- Holds the top of a sprung axle on a toy car, fore and aft and sideways.
- Datum: its hinge axis on the chassis, which runs across the car.
- Chassis end: split saddles with a 3.6 mm bore, bearing from 5.2 to 7.2 mm each side of the middle. The recess round them is 27 mm wide.
- Axle end: an upright post, 4.6 mm thick and 5.1 mm high under a washer head, 58 mm out from the hinge and 11 mm below it.
- Motion: swings 1.7° down and 19° up, while the axle rolls 13.5° each way about the car's length.
- Load: 30 N sideways at the post.
- Outdoors in dust, unlubricated.
- Two per car, 10,000 a year.

Side load makes this link a beam: 30 N x 59 mm at the hinge. So it widens toward the chassis, from 5.5 to 9.2 mm, in a web 2.4 mm thick with a flat 3.6 mm spine down the middle. The worst place is near mid-length, where the web runs out into the spine: 30 N x 31 mm gives about 65 MPa there. Damp unfilled nylon yields at about 45 MPa, so a link of it would take a set at about 21 N, not the 30 N it must bear. This one is therefore moulded in nylon with 30% glass, which bears about 100 MPa damp, or 30 N x 100/65 = 46 N at the post. It still needs a test, which must also show how the glass wears the saddles and the post. Nylon is still right, since both ends slide dry.

The hinge is a 10 mm barrel between 3.4 mm trunnions, 16 mm over their ends, which the saddles hold without a pin. The other end is an eye with a waisted hole that flares 18° each way. The link already slopes 10.7° against the post; with 13.5° of roll across that it needs about 17°.

The mould splits along the link's middle plane, and shallow pockets thin the thick hinge end.

The model, in FreeCAD:

```python
"""Upper link, of PA6-GF30. Along y, from its trunnion to its eye."""

import FreeCAD as App
import Part
from FreeCAD import Vector
from math import hypot, radians, tan

POST_D = 4.6
EYE_D, EYE_W, EYE_PLAY, EYE_ROCK = 9, 3.2, 0.25, 18
AXLE_Y = 110
AXLE_Z = 41.5
LINK_W = 6.2
LINK_T = 3.6
TRUNNION_Y, TRUNNION_Z, TRUNNION_D, TRUNNION_HALF, BARREL_D, BARREL_HALF = 31, 85, 3.4, 8, 5, 5
HORN_Y = 21
HORN_Z = 32.5
UPPER_RUN, UPPER_DROP = AXLE_Y - HORN_Y - TRUNNION_Y, TRUNNION_Z - AXLE_Z - HORN_Z
UPPER_L = hypot(UPPER_RUN, UPPER_DROP)
X, Y, Z = Vector(1, 0, 0), Vector(0, 1, 0), Vector(0, 0, 1)
SIDES = (-1, 1)


def lean(height, draft):
    return abs(height) * tan(radians(draft))


def block(x0, x1, y0, y1, z0, z1, r, draft):
    """A block with these sizes at z0, with rounded corners; with draft it narrows toward z1."""
    left, right, front, back = x0 + r, x1 - r, y0 + r, y1 - r
    wires = []
    for z, q in ((z0, r), (z1, r - lean(z1 - z0, draft))):
        wires.append(Part.Wire([
            Part.makeLine(Vector(left, front - q, z), Vector(right, front - q, z)),
            Part.makeCircle(q, Vector(right, front, z), Z, 270, 360),
            Part.makeLine(Vector(right + q, front, z), Vector(right + q, back, z)),
            Part.makeCircle(q, Vector(right, back, z), Z, 0, 90),
            Part.makeLine(Vector(right, back + q, z), Vector(left, back + q, z)),
            Part.makeCircle(q, Vector(left, back, z), Z, 90, 180),
            Part.makeLine(Vector(left - q, back, z), Vector(left - q, front, z)),
            Part.makeCircle(q, Vector(left, front, z), Z, 180, 270),
        ]))
    return Part.makeLoft(wires, True, True)


def prism(points, start, end):
    """An outline in x and y, extruded from start to end along z."""
    outline = [Vector(x, y, start) for x, y in points]
    return Part.Face(Part.makePolygon(outline + outline[:1])).extrude(Vector(0, 0, end - start))


def turned(profile, at, along):
    """A closed profile of points, revolved about an axis."""
    return Part.Face(Part.makePolygon(profile + profile[:1])).revolve(at, along, 360)


def eye(at, cut=False):
    """A barrel eye whose waisted hole lets it rock on its post; cut, it is only the hole."""
    half, waist = EYE_W / 2, (POST_D + EYE_PLAY) / 2
    mouth = waist + lean(half, EYE_ROCK)
    rim = half - lean(EYE_D / 2 - mouth, 15)
    if cut:
        profile = [(0, -half), (mouth, -half), (waist, 0), (mouth, half), (0, half)]
    else:
        profile = [(0, -half), (mouth, -half), (EYE_D / 2 - 0.1, -rim), (EYE_D / 2, 0), (EYE_D / 2 - 0.1, rim), (mouth, half), (0, half)]
    return turned([at + Vector(0, -radius, height) for radius, height in profile], at, Z)


r, h = TRUNNION_D / 2, TRUNNION_HALF

link = Part.makeCylinder(2.75, UPPER_L - 11, Vector(0, 0, 0), Y)
# The seams of the tapered end lie inside the arm
for cone in (
    Part.makeCone(2.75, 1.6, 6, Vector(0, UPPER_L - 11, 0), Y),
    Part.makeCone(1.6, 1.1, 1.4, Vector(0, UPPER_L - 5, 0), Y),
):
    cone.rotate(Vector(0, 0, 0), Y, 69)
    link = link.fuse(cone)
link = link.common(Part.makeBox(2 * LINK_W, UPPER_L + 1, LINK_T, Vector(-LINK_W, -1, -LINK_T / 2)))

link = link.fuse(eye(Vector(0, UPPER_L, 0)))
link = link.fuse(prism([(-2.6, UPPER_L - 14), (2.6, UPPER_L - 14), (2.6, UPPER_L - 2), (-2.6, UPPER_L - 2)], -1.1, 1.1))
link = link.fuse(prism([(-BARREL_HALF + 0.4, 1.5), (BARREL_HALF - 0.4, 1.5), (2.2, UPPER_L * 0.6), (-2.2, UPPER_L * 0.6)], -1.2, 1.2))

trunnion = [(0, -h), (r - 0.3, -h), (r, -h + 0.3), (r, -BARREL_HALF), (BARREL_D / 2, -BARREL_HALF + 0.1), (BARREL_D / 2, BARREL_HALF - 0.1), (r, BARREL_HALF), (r, h - 0.3), (r - 0.3, h), (0, h)]
link = link.fuse(turned([Vector(x, radius, 0) for radius, x in trunnion], Vector(0, 0, 0), X))

for up in SIDES:
    link = link.cut(block(-3.6, 3.6, -0.8, 0.8, up * 3, up * 0.8, 0.7, 3))
link = link.cut(eye(Vector(0, UPPER_L, 0), cut=True))

result = link.removeSplitter()
Part.show(result)
```
